A toy's gearbox repeats the same reduction stage. One part, used three times in each toy, takes the drive from one gear and passes it to the next. Datum: its lower thrust face.

- It turns freely on a smooth 2 mm steel shaft. The neighbouring shaft is 10.5 away.
- Its driver has 12 teeth, profile shift +0.3, and covers heights 2.3 to 4.7. It turns this part at 1 to 2.5.
- It drives a gear of 30 teeth, profile shift -0.3, tip radius 7.85, at heights from 0 to 2.1, again at 1 to 2.5.
- All teeth: module 0.5, 20 degrees.
- Room between thrust faces: 4.5, with about 0.15 of play at each. The upper ones are 4.4 to 7.3 in diameter.
- Up to 1,260 rpm. In the slowest place it carries 27 mN m when the toy is held still.
- Dry running. 60,000 a year.

The two ratios call for 30 teeth on the driven side and 12 on the driving side, in one piece so that nothing can slip between them. With 60,000 identical parts a year, a mould pays. Acetal runs dry on steel.

The part is 4.2 long. The small gear takes the lower 2.7, and the wheel, 1.5 thick, sits above it. That leaves 0.6 between the wheel and the gear being driven. Profile shifts of +0.3 and -0.3 avoid undercut on the 12 teeth and keep the shafts 10.5 apart.

Held still, a small tooth carries 27 / 3 = 9 N over 2.1 mm. With a form factor of 0.3 that is 29 MPa, which acetal bears.

The bore is 2.2, for free running. The moulding gates lie in three dimples, 0.5 deep, on the wheel's flat face. At 5 mm from the centre they stay outside the thrust face, so a gate stub can't rub.

The model, in CadQuery:

```python
"""Cluster gear."""

import math
import cadquery as cq

RUN_BORE, BORE_CHAMFER = 2.2, 0.3
MODULE, PRESSURE_ANGLE, BACKLASH = 0.5, 20, 0.12
PINION_TEETH = 12
GEAR_TEETH = 30
SHIFT = 0.3
ROOT_ROUND = 0.12
GEAR_FACE, CLUSTER_L = 1.5, 4.2
GATE_DIMPLE_D, GATE_DIMPLE_DRAFT = 2.2, 10  # the gates' stubs lie sunk in dimples, clear of the thrust faces
GEAR_GATES, GEAR_GATE_R, GEAR_GATE_DEPTH = 3, 5, 0.5


def polar(radius, angle):
    return radius * math.cos(angle), radius * math.sin(angle)


def gear_outline(plane, teeth, shift=0.0, gap_on_x=False):
    """Involute spur teeth, with a tooth or a gap on the x axis."""
    alpha = math.radians(PRESSURE_ANGLE)
    pitch_r = MODULE * teeth / 2
    base_r, tip_r, root_r = pitch_r * math.cos(alpha), pitch_r + MODULE * (1 + shift), pitch_r - MODULE * (1.25 - shift)
    thickness = MODULE * (math.pi / 2 + 2 * shift * math.tan(alpha)) - BACKLASH / 2

    def half_angle(r):
        roll = math.acos(min(base_r / r, 1))
        return thickness / (2 * pitch_r) + math.tan(alpha) - alpha - math.tan(roll) + roll

    foot_r = root_r + ROOT_ROUND
    start_r = max(base_r, foot_r)
    flank = [(r, half_angle(r)) for r in (start_r, (start_r + tip_r) / 2, tip_r)]
    step, foot = math.tau / teeth, flank[0][1]
    outline = plane.moveTo(*polar(foot_r, gap_on_x / 2 * step - foot))
    for k in range(teeth):
        middle = (k + gap_on_x / 2) * step
        rising = [polar(r, middle - a) for r, a in flank]
        falling = [polar(r, middle + a) for r, a in reversed(flank)]
        if foot_r < start_r:
            outline = outline.lineTo(*rising[0])
        outline = outline.threePointArc(*rising[1:]).lineTo(*falling[0]).threePointArc(*falling[1:])
        if foot_r < start_r:
            outline = outline.lineTo(*polar(foot_r, middle + foot))
        outline = outline.threePointArc(polar(root_r, middle + step / 2), polar(foot_r, middle + step - foot))
    return outline.close()


def gate_places(count, radius):
    return [polar(radius, math.tau * (k / count + 1 / 8)) for k in range(count)]


def gate_dimples(top, count, radius, depth):
    """Dimples in the open part, sunk from the height of its upper face."""
    floor_r = GATE_DIMPLE_D / 2 - depth * math.tan(math.radians(GATE_DIMPLE_DRAFT))
    dimple = cq.Solid.makeCone(floor_r, GATE_DIMPLE_D / 2, depth)
    return (
        cq.Workplane("XY", origin=(0, 0, top - depth))
        .pushPoints(gate_places(count, radius))
        .eachpoint(lambda loc: dimple.moved(loc), useLocalCoordinates=True)
    )


pinion = gear_outline(cq.Workplane("XY"), PINION_TEETH, SHIFT, gap_on_x=True).extrude(CLUSTER_L - GEAR_FACE)
gear = gear_outline(
    cq.Workplane("XY", origin=(0, 0, CLUSTER_L - GEAR_FACE)), GEAR_TEETH, -SHIFT
).extrude(GEAR_FACE)

result = (
    pinion.union(gear)
    .faces("<Z")
    .workplane(origin=(0, 0, 0))
    .hole(RUN_BORE)
    # the edge of the central bore at the lower end
    .edges(cq.selectors.NearestToPointSelector((0, 0, 0)))
    .chamfer(BORE_CHAMFER)
    .cut(gate_dimples(CLUSTER_L, GEAR_GATES, GEAR_GATE_R, GEAR_GATE_DEPTH))
)
```
